- Holds the plug-in battery of a drone: eight 18650 cells, up to 18.6 mm across and 65 long, with 0.3 mm welded straps. A 34 x 70 x 2.4 mm circuit module lies on top of them, from x −67 to −33.
- Datum: centre of the underside; x aft, z up.
- It is lifted in from below. M3 screws enter inserts at x −74, y 0 and x 74, y 12, whose feet stand 2 mm above the underside.
- Room: 140.4 mm long between these supports, 79 wide; a hatch lies 3 mm below.
- The closed pack, with a bonded flat lid, is 24 mm high.
- A pull handle of 1.5 mm wire pivots along y, 1.1 mm below the underside, at x −44.5. Its inward ends are 5 mm long, and its legs stand 13 mm either side of y −24.5.
- Whole pack 0.43 kg; landing 23 g (400 N on an aircraft of 1.8 kg).
- Must exclude sea water. 100 a year.

Four cells abreast in two rows need 74.5 mm by 131 mm. That leaves so little of the 79 mm opening that the walls can't be thick: 1.2 mm gives an outside width of 77.4 mm. The case is 139 mm long, with a 1 mm floor, and 23.2 mm tall, which leaves 0.8 mm for the lid.

Four cross ribs, bored to 18.75 mm, cradle the cells near their ends, so that even an 18.6 mm cell drops in.

Two ears hang the pack. At 23 g it pulls with 97 N, 48 N each; on a 2 mm ear, 4.5 mm from the wall, that is about 27 MPa. Behind the ears a plain end wall would be too weak: its 1.2 mm and the 1 mm floor would share the moment about equally, and over the ear's 12 mm width the floor would see about 55 MPa, where printed ASA bears some 40. So the end wall grows inwards to 3.5 mm behind each ear, 20 mm wide and up to 19 mm above the underside, so that it ends below the circuit module, which reaches further forward than the straps; that brings the stress there under 10 MPa, with about 14 MPa in the thin wall above, and leaves 0.5 mm to the straps. One hole is a slot, to take up length. As the rear support stands off centre, the pack fits only one way round.

Two eyes below the floor take the handle and stay just clear of the hatch. I print it in ASA with the floor down, so the ears lie along the layers. The eyes reach 2.85 mm lower, so floor and ears need supports of that height. Paint seals the pores.

The part in build123d (millimetres):

```python
"""Battery case."""

import math
from build123d import *

LEFT, RIGHT = -1, 1
CLEAR = {1.6: 1.8, 2: 2.4, 2.5: 2.9, 3: 3.4}  # clearance holes
ROD_D = 1.5
ROD_BEND_R = 2.25
WALL_STATIONS = (10.5, 64.5, 212.5)
WALL_ZONE = 7.6
EAR_T = 2
EAR_WALL_T, EAR_WALL_WIDTH, EAR_WALL_TOP = 3.5, 20, 19  # the end wall behind each ear; it ends below the circuit module
PACK_STATION, PACK_SIZE, PACK_WALL, PACK_FLOOR, PACK_LID = 138.5, (139, 77.4, 24), 1.2, 1, 0.8
CELL_PITCH = 18.7
CRADLE_XS, CRADLE_WIDTH, CRADLE_D = (-54, -12, 12, 54), 4, 18.75  # for 18650 cells, which go up to 18.6
POWER_PLUG_STATION = 94
POWER_PLUG_Y = -24.5
PACK_KEY_Y = 12
BAIL_WIDTH = 26
BAIL_DROP = 1.1
BAIL_EYE = 4


def point(place, *xyz):
    return (place * Pos(*xyz)).position


def block(x0, x1, y0, y1, z0, z1, place=Location()):
    return Solid.make_box(x1 - x0, y1 - y0, z1 - z0, Plane(place * Pos(x0, y0, z0)))


def bore(d, a, b, place=Location()):
    a, b = point(place, *a), point(place, *b)
    return Solid.make_cylinder(d / 2, (b - a).length, Plane(a, z_dir=b - a))


def pad(length, width, thick, radius=4):
    with BuildPart() as part:
        with BuildSketch():
            RectangleRounded(length, width, radius)
        extrude(amount=thick)
    return part.part


PACK_TOP = PACK_SIZE[2] - PACK_LID
CELL_Z = PACK_FLOOR + CRADLE_D / 2 + 0.02
CELL_YS = [(k - 1.5) * CELL_PITCH for k in range(4)]
PACK_EARS = [(s - PACK_STATION, y) for s, y in zip(WALL_STATIONS[1:], (0, PACK_KEY_Y))]
PACK_PLUG = Pos(POWER_PLUG_STATION - PACK_STATION, POWER_PLUG_Y)
BAIL = PACK_PLUG * Pos(0, 0, -BAIL_DROP)  # straight under the plug, so that the pack comes out square

length, width, _ = PACK_SIZE
with BuildPart() as part:
    add(pad(length, width, PACK_TOP, 2))
    with BuildSketch():
        for x, y in PACK_EARS:
            with Locations((x - math.copysign(2, x), y)):
                RectangleRounded(WALL_ZONE + 4, 12, 2)
        with Locations(PACK_EARS[0]):
            Circle(CLEAR[3] / 2, mode=Mode.SUBTRACT)
        with Locations(PACK_EARS[1]):
            SlotOverall(CLEAR[3] + 1, CLEAR[3], mode=Mode.SUBTRACT)
    extrude(amount=EAR_T)
    for side in (LEFT, RIGHT):  # eyes for the bail
        inner, outer = side * (BAIL_WIDTH / 2 - ROD_BEND_R - BAIL_EYE), side * (BAIL_WIDTH / 2 - ROD_BEND_R)
        add(block(-3, 3, *sorted((inner, outer)), -1.75, BAIL_DROP, BAIL))
        add(bore(ROD_D + 0.3, (0, inner, 0), (0, outer, 0), BAIL), mode=Mode.SUBTRACT)
    with BuildSketch(Plane.XY.offset(PACK_FLOOR)):
        RectangleRounded(length - 2 * PACK_WALL, width - 2 * PACK_WALL, 0.8)
    extrude(amount=PACK_TOP, mode=Mode.SUBTRACT)
    for x, y in PACK_EARS:  # thicker end wall, which takes the ear's bending
        inner, outer = math.copysign(length / 2 - EAR_WALL_T, x), math.copysign(length / 2 - PACK_WALL, x)
        add(block(*sorted((inner, outer)), y - EAR_WALL_WIDTH / 2, y + EAR_WALL_WIDTH / 2, PACK_FLOOR, EAR_WALL_TOP))
    add([block(x - CRADLE_WIDTH / 2, x + CRADLE_WIDTH / 2, PACK_WALL - width / 2, width / 2 - PACK_WALL, PACK_FLOOR, CELL_Z - 3) for x in CRADLE_XS])
    add([bore(CRADLE_D, (-60, y, CELL_Z), (60, y, CELL_Z)) for y in CELL_YS], mode=Mode.SUBTRACT)

result = part.part
```
